A driverless carrier has its main key switch on the front panel, on a small plate of its own. Datum: panel's centre line x, height z above the floor.

- Key switch: 22 mm barrel in a standard 22.3 mm hole at (0, 240), head 29 mm.
- The panel behind has clearance holes for M4 at (±45, 259).
- The control plate beside it is 1.5 mm thick and leaves free x −120 to 59, above z 190. The faces should be level.
- An aerial's base, 30 mm across, stands at (−85, 210).
- The hood's skirt ends at z 290.
- Keys that hang down to 45 mm below the switch must not scratch the panel.
- Staff wipe the panel with wet cloths.
- 40 a year.

Hanging keys and wet cloths would wear through a coating, so the plate is bare 304 stainless, laser-cut, tumbled and passivated. At 1.5 mm it lies level with the control plate.

It measures 108 × 74 mm with 3 mm corners and reaches from z 192 to 266. That is 48 mm below the switch, enough for the keys, and still 2 mm above the control plate's edge. Sideways it ends at x ±54, 5 mm from that plate on the right and 16 mm from the aerial's base on the left.

The switch's hole is the standard 22.3 mm. Two 4.5 mm holes at (±45, 259) take M4 screws through the panel. They sit above the switch, clear of its head and of the keys.

The part in build123d (millimetres):

```python
"""Key plate, drawn flat: x is as on the panel, y is the height above the floor, and z points out from the panel's face."""

from build123d import *

DEVICE_HOLE = 22.3  # IEC 60947-5-1 mounting hole
KEY_SWITCH = (0, 240)
PLATE_T = 1.5
KEY_PLATE_Z, KEY_PLATE_SIZE = 229, (108, 74)
KEY_PLATE_SCREWS = [(KEY_SWITCH[0] + x, 259) for x in (-45, 45)]
PASS = {3: 3.4, 4: 4.5, 5: 5.5, 6: 6.6, 8: 9, 10: 11}
CUT = Mode.SUBTRACT


def holes(d, points):
    with Locations(*points):
        Circle(d / 2, mode=CUT)


with BuildPart() as part:
    with BuildSketch():
        with Locations((KEY_SWITCH[0], KEY_PLATE_Z)):
            RectangleRounded(*KEY_PLATE_SIZE, 3)
        holes(DEVICE_HOLE, [KEY_SWITCH])
        holes(PASS[4], KEY_PLATE_SCREWS)
    extrude(amount=PLATE_T)

result = part.part
```
